- Axle for the adjusting worm of a wrench; it also keeps worm and jaw in the tool for life.
- Datum: the point of the blind bore's drilled cone in the frame.
- The cone widens to 4.8 mm at 1.44 mm. From 2 mm to 36 mm the bore is 5.00 to 5.03 mm, then it is countersunk.
- A window crosses the bore from 9 to 26.5 mm. The worm turns there on a 5 mm bore from 14.3 mm on, with a spring of 5.6 mm inside diameter next to it.
- Frame steel: about 48 HRC.
- Load at proof torque: up to 11.2 kN sideways from the worm, before friction. The tool is also dropped from 1 m.
- Nothing may stand out of the bore's mouth.
- 200,000 a year, at low cost.

Nothing but this pin holds the mechanism in, so it is pressed into the frame. The last 6 mm carry a rolled knurl of 5.07 mm. With its band of −0.02 to +0.04 mm, it grips every bore by 0.02 to 0.11 mm. The knurl starts 2.5 mm beyond the window, which keeps the press fit away from the worm.

The rest is 4.9 mm, so the worm turns freely. Two sections share the side load: 11,200 / (2 × 18.9 mm²) = 300 MPa in shear. Bending is worse: the spring leaves 5.3 mm of the pin bare, and 5,600 N × 5.3 mm / 11.6 mm³ = 2,600 MPa, about twice what the steel bears. The pin stays straight only if friction at the thread and the window's wall takes more than half of the side load. Bending beside the spring still needs a test, at proof torque with the worm oiled, before the pin is ordered. I use 42CrMo4, cold headed and hardened a little below the frame, so that the knurl's crests give and the bore doesn't.

The tip tapers to 3.5 mm and seats in the cone, which sets the depth without a gauge. At 34 mm long, the pin ends about 1 mm inside the mouth. Zinc plating keeps rust off. At this hardness the pins are baked straight after it, so that hydrogen doesn't make them brittle.

CAD program (OpenSCAD, mm):

```openscad
// Worm pin, along Z from its tip, which seats 1.05 mm from the point of the bore's cone. Its knurled end is pressed into the frame, whose harder bore flattens the crests; the knurl is drawn plain

$fn = 96;

pin_d = 4.9;
pin_l = 34;
pin_tip = 3.5;
pin_lead = 1.5;
pin_chamfer = 0.4;
knurl_d = 5.07;
knurl_l = 6;
pin_profile = [
    [0, 0],
    [pin_tip / 2, 0],
    [pin_d / 2, pin_lead],
    [pin_d / 2, pin_l - knurl_l - 2 * pin_chamfer],
    [knurl_d / 2, pin_l - knurl_l],
    [knurl_d / 2, pin_l - pin_chamfer],
    [knurl_d / 2 - pin_chamfer, pin_l],
    [0, pin_l]
];

rotate_extrude()
    polygon(pin_profile);
```
